- A drone's folding arm swings sideways into this piece, which then supports it in flight.
- Datum: arm axis at the middle of the support; x outboard, z up. The arm arrives from -y.
- Arm: 16 mm round tube, hinged at x = -37, swinging 45°. It should seat without rattle and come out by hand once its separate lock is released.
- Hub plates: inner faces at z = ±10, 1.9 mm thick, edge at x = 6. Each has 3.4 mm holes at (0, 12.3) and (0, 19.3).
- The arm's hinge piece sweeps out to x = -6.6.
- Load: 193 N upward from the tube at proof thrust; rotor torque adds up to 14 N toward +y.
- Outdoor use, dust.
- 80 a year.

One piece has to be stiff under thrust and springy at the mouth, so I separate the two jobs. Stiff saddles at both ends carry the 193 N, with 0.2 mm of vertical play around the tube. Between them, cut free by 0.6 mm slits, two jaws about 1.5 mm thick hold the tube back in its seat.

The jaws' mouth is 15 mm. Each opens 0.5 mm as the 16 mm tube enters, and has 0.6 mm before it meets a plate. Their bore is 15.6 mm, so they stay lightly pressed on.

Outside the plates' edge a 23.8 mm collar extends the support to x = 9.8, which shortens the arm's overhang.

PA12 powder printing makes these shapes without a mould. The jaws lie in the layers, so bending does not peel the layers apart. Thread-forming screws enter 2.3 mm pilots in 6 mm bosses, and a 1.2 mm shell joins them.

CAD program (CadQuery, mm):

```python
"""Tube clip. The collar at an arm's root, its mouth toward -y. Two springy jaws seat the tube between two saddles, which pass its load to the plates."""

from math import sqrt
import cadquery as cq

ST29_PILOT = 2.3
PLATE = 1.9
TUBE_D = 16
HUB_GAP = 20
CLIP_W = 12
CLIP_WALL = 1.6
CLIP_SLIT = 0.6
SADDLE_PLAY = 0.2
JAW_WALL, JAW_MOUTH, JAW_ROOT, JAW_TIP, JAW_PRESS = 1.4, 15, 6.2, 3.2, 0.2
CLIP_HOLES, CLIP_BOSS_D, CLIP_BACK, CLIP_SHELL = (12.3, 19.3), 6, 16.5, 1.2
COLLAR_D, COLLAR_L, COLLAR_GAP = HUB_GAP + 2 * PLATE, 3.8, 0.4  # outside the hub's rim

bore, outer, back = TUBE_D / 2, TUBE_D / 2 + JAW_WALL, TUBE_D / 2 + CLIP_WALL
seat, rim, lip = bore + SADDLE_PLAY / 2, CLIP_W / 2, -4

saddles = cq.Workplane("XY").pushPoints(
    [(x, (back + lip) / 2) for x in (CLIP_WALL / 2 - rim, rim - CLIP_WALL / 2)]
).box(CLIP_WALL, back - lip, HUB_GAP)

collar = (
    cq.Workplane("YZ", origin=(rim, 0, 0))
    .circle(HUB_GAP / 2 - 0.2)
    .extrude(COLLAR_GAP)
    .faces(">X")
    .workplane()
    .circle(COLLAR_D / 2)
    .extrude(COLLAR_L - COLLAR_GAP)
    .faces(">X")
    .edges()
    .chamfer(0.8)
)

mouth = (
    cq.Workplane("YZ")
    .moveTo(0, seat)
    .threePointArc((seat, 0), (0, -seat))
    .lineTo(lip + 2, -seat)
    .lineTo(lip, -seat - 0.6)  # lead-in
    .lineTo(lip, -COLLAR_D)
    .lineTo(lip - COLLAR_D, -COLLAR_D)
    .lineTo(lip - COLLAR_D, COLLAR_D)
    .lineTo(lip, COLLAR_D)
    .lineTo(lip, seat + 0.6)
    .lineTo(lip + 2, seat)
    .close()
    .extrude(CLIP_W, both=True)
)

# the jaws
jaw_profile = (
    cq.Sketch()
    .circle(outer)
    .push([(-JAW_TIP - TUBE_D / 2, 0)])
    .rect(TUBE_D, HUB_GAP, mode="s")
    .reset()
    .push([(-TUBE_D / 2, 0)])
    .rect(TUBE_D, JAW_MOUTH, mode="s")
    .reset()
    .push([((back + JAW_ROOT) / 2, 0)])
    .rect(back - JAW_ROOT, 2 * sqrt(outer ** 2 - JAW_ROOT ** 2))
    .reset()
    .push([(JAW_PRESS, 0)])
    .circle(bore - JAW_PRESS, mode="s")  # they press the tube back into the saddles
    .reset()
)
jaws = cq.Workplane("YZ").placeSketch(jaw_profile).extrude(rim - CLIP_WALL - CLIP_SLIT, both=True)

# the back, a shell round the screws' bosses
screws = [(0, y) for y in CLIP_HOLES]
back_profile = (
    cq.Sketch()
    .push([(0, (CLIP_BACK + bore + 0.2) / 2)])
    .rect(CLIP_W, CLIP_BACK - bore - 0.2)
    .reset()
    .push([(0, CLIP_BACK)])
    .circle(rim)
    .reset()
    .push([(0, (CLIP_BACK + back) / 2)])
    .rect(CLIP_W - 2 * CLIP_SHELL, CLIP_BACK - back, mode="s")
    .reset()
    .push([(0, CLIP_BACK)])
    .circle(rim - CLIP_SHELL, mode="s")
    .reset()
    .push(screws)
    .circle(CLIP_BOSS_D / 2)
    .circle(ST29_PILOT / 2, mode="s")
    .reset()
)
shell = cq.Workplane("XY").placeSketch(back_profile).extrude(HUB_GAP / 2, both=True)

result = saddles.union(collar).cut(mouth).union(jaws).union(shell)
```
